Needed: the plate that carries a wafer heater's element from below, lets its heat through to the wafer, and keeps sputtered film off it.

Datum: the stage axis. The element lies flat on the plate between radii 22 and 75 and runs at up to 950 °C. Above it rest a ceramic plate and thin metal shields, 0.6 kg in all. Three posts, 5 across, on a 164 circle at 30°, 150° and 270°, pass through; their heads, 10 across, hold the plate up. A shaft of 14 turns in the middle. At (55, -8) the element's two end eyelets and screw heads, 12.5 across together, need a way through. A metal can 188 across inside surrounds it all.

High vacuum; heated and cooled each working day. Thirty a year.

It has to pass heat radiation, insulate and survive 950 °C; borosilicate glass would soften. Quartz glass does all three, and it hardly grows: about 0.02 mm from the axis to a post over 500 K. Plain round holes are therefore enough, with no slots.

The disc is 184 across, 2 clear of the can. The post holes are 6, which gives 0.5 play round each post, so the metal can move without loading the glass. The 10 mm heads still bear on a 2 mm ring.

The middle hole is 30. It clears the shaft by 8 and stays well inside the element's inner edge. A 14 hole at (55, -8) lets the eyelets and screw heads through.

Two millimetres carry the 0.6 kg easily, since the three posts take it close to the rim. A glass shop cuts the disc and its holes from sheet; there are no steps, which would start cracks.

CAD program (OpenSCAD, mm):

```openscad
// Heater window. It carries the element and keeps the coating off it.

$fn = 96;

eps = 0.01;

function polar(radius, angle) = [radius * cos(angle), radius * sin(angle)];

function circle_of(diameter, count, start = 0) =
    [for (k = [0 : count - 1]) polar(diameter / 2, start + k * 360 / count)];

heater_feed_at = [55, -8];
heater_d = 184;
heater_bore = 30;
heater_posts = circle_of(164, 3, 30);  // the three posts whose heads hold the plate up
post_d = 5;
post_play = post_d + 1;
quartz_t = 2;
centre = [[0, 0]];

module rod(d, z0, z1, at = centre) {
    for (p = at)
        translate([p[0], p[1], min(z0, z1)])
            cylinder(d = d, h = abs(z1 - z0));
}

quartz_holes = [
    [heater_bore, centre],
    [post_play, heater_posts],
    [14, [heater_feed_at]]
];

module window() {
    difference() {
        rod(heater_d, 0, quartz_t, $fn = 360);
        for (hole = quartz_holes)
            rod(hole[0], -eps, quartz_t + eps, hole[1]);
    }
}

window();
```
